Middle body of a sealed servo motor. Positions run along the shaft from the motor's mounting face.

- Fills 10 to 140, flush with a 100 mm square flange in front.
- Takes sealed spigots, both 6 long: 88 in front, 93 at the rear.
- Holds a steel stator pack, 92.1 across, from 37 to 125, against 26.5 N m, with the body up to 125 °C. A 5 mm radial pin at 108, on top, meets a notch in the pack.
- Eight M4 through bolts pass at (±44.5, ±23.5) and (±23.5, ±44.5).
- Four M8 screws with 13 mm heads, on a 115 circle at the diagonals, are tightened from behind the flange.
- A connector pedestal, 37 square, sits on top, 50 above the axis and centred at 115, with M3 screws on a 27 square. Five leads come up inside it from behind the pack. An earth tag is screwed down there, 11 off centre.
- It leads the winding's heat away.
- 10,000 a year.

The section barely changes over 130 mm, and the corners are about 11 mm thick. That would risk pores in a die casting, so I extrude 6063 with the eight bolt holes, 4.6 wide, already in the section.

Flats 58 wide keep the 100 mm outline. Between them the corners drop to a 98 cylinder, 8.5 from each M8 axis, so a 13 mm head clears by 2.

The bore steps from 88 to 92 to 93. The pack enters the heated frame from the rear and stops on the shoulder at 37. Round the pack the wall is 4 at the flats, and 2 between bore and bolt holes; at the rear spigot both are 0.5 less. At 125 °C the aluminium has lost the 0.1 shrink fit, so a hole takes the pin.

The lead slot, 17 by 6, lies at 127.3, inside the pedestal's outline. The M3 threads go through about 6 of wall, so their screws need sealing. Spot faces 0.2 deep stay free of paint, for earthing.

The model, in build123d:

```python
"""Frame."""

import math
from build123d import *

FLANGE = 100
FLANGE_T = 10
FRAME_END, FRAME_FLAT, FRAME_CORE_D, FRAME_BLEND = 140, 58, 98, 2.5
NOSE_SPIGOT_D = 88
SPIGOT_D = 93
SPIGOT_L = 6
TIE_SCREWS, CORNER_PLACES = ([(a * u, b * v) for u, v in (at, at[::-1]) for a in (1, -1) for b in (1, -1)] for at in ((44.5, 23.5), (45, 32.5)))
TIE_HOLE = 4.6
PEDESTAL_Z = 115
PEDESTAL_SEAT = FLANGE / 2
POWER_HOLES = 27
LEAD_SLOT = (17, 6)
LEAD_SLOT_Z = 127.3
EARTH_X = 11
TAG_L = 9
FOOT_D = 5.4
SPOT_FACE = 0.2
STACK_Z = 37
STATOR_D = 92
STATOR_PIN = (5, 8)
STATOR_PIN_Z = 108
CUT = Mode.SUBTRACT


def corners(across, along):
    return [(a * across / 2, b * along / 2) for a, b in ((1, 1), (-1, 1), (-1, -1), (1, -1))]


def above(y, z=0):
    """A plane that looks up from the motor's axis."""
    return Plane((0, y, z), x_dir=(1, 0, 0), z_dir=(0, 1, 0))


def turned(*points):
    """A solid of revolution about Z from (radius, z) corners; a third number rounds that corner."""
    with BuildPart() as body:
        with BuildSketch(Plane.XZ) as section:
            Polygon(*[p[:2] for p in points], align=None)
            for r, z, blend in [p for p in points if len(p) == 3]:
                fillet(section.vertices().sort_by_distance((r, z, 0))[0], blend)
        revolve(axis=Axis.Z)
    return body.part


def frame_outline():
    """Four flats on a round core; the relieved corners leave room for the mounting bolts."""
    with BuildSketch() as sketch:
        Rectangle(FLANGE, FRAME_FLAT)
        Rectangle(FRAME_FLAT, FLANGE)
        Circle(FRAME_CORE_D / 2)
        fillet([v for v in sketch.vertices() if math.hypot(v.X, v.Y) < FLANGE / 2], 0.6)
        fillet([v for v in sketch.vertices() if math.hypot(v.X, v.Y) > FLANGE / 2 + 4], FRAME_BLEND)
    return sketch.sketch


def frame_profile():
    """The extruded section."""
    with BuildSketch() as sketch:
        add(frame_outline())
        Circle(NOSE_SPIGOT_D / 2 - 0.5, mode=CUT)
        with Locations(*TIE_SCREWS):
            Circle(TIE_HOLE / 2, mode=CUT)
    return sketch.sketch


FRAME_BORE = [(NOSE_SPIGOT_D / 2 + 0.4, FLANGE_T), (NOSE_SPIGOT_D / 2, FLANGE_T + 1), (NOSE_SPIGOT_D / 2, STACK_Z), (STATOR_D / 2, STACK_Z), (STATOR_D / 2, FRAME_END - SPIGOT_L - 2),
              (SPIGOT_D / 2, FRAME_END - SPIGOT_L - 1), (SPIGOT_D / 2, FRAME_END - 1), (SPIGOT_D / 2 + 0.4, FRAME_END)]
PEDESTAL_FEET = corners(POWER_HOLES, POWER_HOLES)
PEDESTAL_SCREWS = [*PEDESTAL_FEET, (EARTH_X, 0)]
FOOT_SEAT, TAG_SEAT = FOOT_D + 0.6, (TAG_L - 2, 8)  # length between centres, and width

with BuildPart() as frame:
    extrude(Plane.XY.offset(FLANGE_T) * frame_profile(), amount=FRAME_END - FLANGE_T)
    add(turned((0, FLANGE_T), *FRAME_BORE, (0, FRAME_END)), mode=CUT)
    with BuildSketch(above(PEDESTAL_SEAT, PEDESTAL_Z)):  # lead slot, threads and pin hole under the pedestal
        with Locations((0, PEDESTAL_Z - LEAD_SLOT_Z)):
            SlotOverall(*LEAD_SLOT)
        with Locations(*PEDESTAL_SCREWS):
            Circle(1.5)
        with Locations((0, PEDESTAL_Z - STATOR_PIN_Z)):
            Circle(STATOR_PIN[0] / 2)
    extrude(amount=-9, mode=CUT)
    with BuildSketch(above(PEDESTAL_SEAT, PEDESTAL_Z)):  # spot faces, masked for painting
        with Locations(*PEDESTAL_FEET):
            Circle(FOOT_SEAT / 2)
        with Locations((EARTH_X - TAG_SEAT[0] / 2, 0)):
            SlotCenterToCenter(*TAG_SEAT)
    extrude(amount=-SPOT_FACE, mode=CUT)

result = frame.part
```
